Main plate of a plasma table's torch station: it runs along the cross beam and carries the vertical lifter. Keep it light; the drive accelerates it.

Datum: the middle of the four beam blocks' mounting faces. In mm:

- Beam blocks, size 25, flanged: centres ±62 along the beam, ±74 in height; M8 threads 45 x 57.
- Lifter: two size 25 rails, ±62, M6 at 60. Its blocks are 84 long, 140 apart, travel 250, and pass 5.5 above the rail seats. Rail centre 140 up.
- Screw-nut housing, 48 wide, runs between the rails, its back 9 in front of the datum.
- Behind: a 20 thick drive deck, centred 154 up, with M8 threads at ±39 and ±85.
- On top, 390 up: the screw's bearing plate, on M6 screws 7 forward, at ±42 and ±90.
- Home sensor M12 x 1, from the side, 28 forward, 330 up.
- Cable tie mount M6, from the same side, 10 forward, 370 up.
- The lifter's lower buffer, from the front, on the middle line, 38 up: M6 stud, 7 long.
- Buffers ±116 away at the travel's ends hit with 4 kN, 110 up.
- Nothing lower than 185 down.

Conductive dust. 40 a year.

The lifter's rails set the length. Blocks and travel need 84 + 140 + 250 = 474 mm, so the rails are 490 mm and the plate 505 mm.

I mill it from 6061 as a channel, 224 mm wide and 40 mm deep, with a 14 mm web and 12 mm cheeks. It weighs about 4.6 kg; steel would be 13 kg. The cheeks stiffen the web, which a 52 mm groove thins to 7 mm in the middle. The nut housing runs in that groove with 2 mm of clearance at its back and sides.

The lifter's blocks pass only 5.5 mm over the web, and an M8 head is 8 mm high. So the screws for beam blocks and drive deck are sunk, with 5.5 mm left under their heads.

The lowest of these screws sit 102.5 mm down, in 14 mm counterbores. A plate that ran 5 mm past the rails at both ends would stop 110 mm down and leave a wall of only 0.5 mm at its bottom edge, too thin to mill cleanly. So the plate runs 5 mm further down, to 115 mm, and the wall is 5.5 mm.

A 2 mm shoulder beside one rail is the lifter's datum. The web's top edge is tapped M6 for the bearing plate, and one cheek M12 x 1 for the sensor. The part is anodised black.

CAD program (build123d, mm):

```python
"""Carriage. A channel: the Y blocks bear on its back, the Z rails and the screw lie inside."""

import math
from build123d import *

X, Y, Z = Vector(1, 0, 0), Vector(0, 1, 0), Vector(0, 0, 1)
CUT = Mode.SUBTRACT


def frame(origin, z, x=None):
    """A place whose z axis points along z."""
    return Location(Plane(origin, x_dir=x or (Y if abs(z.X) > 0.9 else X), z_dir=z))


def spots(way, xs, ys, zs):
    """A grid of places on a face that looks along way."""
    xs, ys, zs = ([v] if isinstance(v, (int, float)) else v for v in (xs, ys, zs))
    return [frame((x, y, z), way) for x in xs for y in ys for z in zs]


def row(count, pitch, middle=0):
    return [middle + (k - (count - 1) / 2) * pitch for k in range(count)]


def within(frames, places):
    return [f * p for f in frames for p in places]


def raised(places, height):
    return within(places, [Pos(0, 0, height)])


def back_to_back(xs):
    """Two guide blocks on a rail, their grease nipples outward."""
    return [Pos(x, 0) * Rot(0, 0, turn) for x, turn in zip(xs, (0, 180))]


PITCH = {3: 0.5, 4: 0.7, 5: 0.8, 6: 1, 8: 1.25, 10: 1.5, 12: 1.75, 16: 2, 24: 3}
CLEAR = {3: 3.4, 4: 4.5, 5: 5.5, 6: 6.6, 8: 9, 10: 11, 12: 13.5, 16: 17.5, 24: 26}
CAP_HEAD = {3: 5.5, 4: 7, 5: 8.5, 6: 10, 8: 13, 10: 16, 12: 18, 16: 24}
RAIL_W = 23
RAIL_PITCH = 60
FLANGE_H = 36
FLANGE_HOLES = spots(Z, row(2, 45), row(2, 57), FLANGE_H)  # flange block 25
SHOULDER = 2
REACH = 60
BEAM_H = 200
Y_RAIL_PITCH = 148
RACK_PAD_T = 4
CARRIAGE_W, CARRIAGE_D, CARRIAGE_Z, CARRIAGE_BACK, CHEEK = 224, 40, (-115, 390), 14, 12  # 5.5 of wall under the lowest counterbores
GROOVE_W, GROOVE_FLOOR, BLOCK_GRIP = 52, 7, 5.5
Y_BLOCKS = within(spots(-X, FLANGE_H, 0, row(2, Y_RAIL_PITCH)), back_to_back(row(2, 124)))
DRIVE_DECK_T = 20
DRIVE_DECK_Z = BEAM_H / 2 + RACK_PAD_T + REACH
DRIVE_DECK_MID = DRIVE_DECK_Z - DRIVE_DECK_T / 2
DRIVE_DECK_HOLES = spots(-X, 0, (-85, -39, 39, 85), DRIVE_DECK_MID)
Z_RAIL_L, Z_RAIL_MID = 490, 140
Z_RAILS = [frame((-CARRIAGE_BACK, y, Z_RAIL_MID), -X, Z) for y in row(2, 124)]
Z_SHOULDER_Y = Z_RAILS[1].position.Y + RAIL_W / 2
Z_SENSOR = frame((-28, CARRIAGE_W / 2, 330), Y)
SLIDE_T = 15
SLIDE_BACK = -CARRIAGE_BACK - FLANGE_H
SLIDE_FRONT = SLIDE_BACK - SLIDE_T
TOOL_HOLES = spots(-X, SLIDE_FRONT, row(2, 250), (100, 270, 350))  # in the lifter's slide plate; none is drilled here
LIFTER_TIES = [frame((-10, CARRIAGE_W / 2, 370), Y, Z), frame(TOOL_HOLES[-1].position, -X, Z)]
Z_BUFFER = frame((-GROOVE_FLOOR, 0, 38), -X)
TOP_PLATE_HOLES = spots(Z, -CARRIAGE_BACK / 2, (-90, -42, 42, 90), CARRIAGE_Z[1])


def block(xs, ys, zs, mode=Mode.ADD):
    """A box between pairs of coordinates; a single number is a width about zero."""
    spans = [(-v / 2, v / 2) if isinstance(v, (int, float)) else sorted(v) for v in (xs, ys, zs)]
    with Locations(tuple(sum(s) / 2 for s in spans)):
        Box(*(b - a for a, b in spans), mode=mode)


def rod(d, z0, z1, at=(Pos(),), mode=Mode.ADD):
    """A cylinder on the z axis of each place."""
    with Locations(*raised(at, (z0 + z1) / 2)):
        Cylinder(d / 2, abs(z1 - z0), mode=mode)


def drill(at, d, depth):
    rod(d, -depth, 0, at, CUT)


def tap(at, d, depth):
    """Blind threads; the core hole runs three pitches deeper."""
    drill(at, round(d - PITCH[d] + 0.01, 1), depth + 3 * PITCH[d])
    drill(at, d, depth)


def counterbore(d):
    return math.ceil(CAP_HEAD[d] + 0.5)


def screw_holes(at, d, thickness, grip=None):
    """Clearance holes through a wall that lies on these places, counterbored down to grip."""
    rod(CLEAR[d], 0, thickness, at, CUT)
    if grip:
        rod(counterbore(d), grip, thickness, at, CUT)


def rail_holes(length):
    return spots(Z, row(int((length - 30) // RAIL_PITCH) + 1, RAIL_PITCH), 0, 0)


with BuildPart() as part:
    block((-CARRIAGE_D, 0), CARRIAGE_W, CARRIAGE_Z)
    block((-CARRIAGE_D, -CARRIAGE_BACK), CARRIAGE_W - 2 * CHEEK, CARRIAGE_Z, CUT)
    block((-CARRIAGE_D, -GROOVE_FLOOR), GROOVE_W, CARRIAGE_Z, CUT)
    block((-CARRIAGE_BACK - SHOULDER, -CARRIAGE_BACK), (Z_SHOULDER_Y, CARRIAGE_W / 2), CARRIAGE_Z)  # the datum of the Z rails
    screw_holes(within(Y_BLOCKS, FLANGE_HOLES) + DRIVE_DECK_HOLES, 8, CARRIAGE_BACK + SHOULDER, BLOCK_GRIP)  # flange block 25 table
    drill(within(Z_RAILS, rail_holes(Z_RAIL_L)) + [Z_BUFFER], 6, CARRIAGE_BACK)  # rail bed 25
    tap(TOP_PLATE_HOLES, 6, 15)
    tap(LIFTER_TIES[:1], 6, 12)
    drill([Z_SENSOR], 12, CHEEK)

result = part.part
```
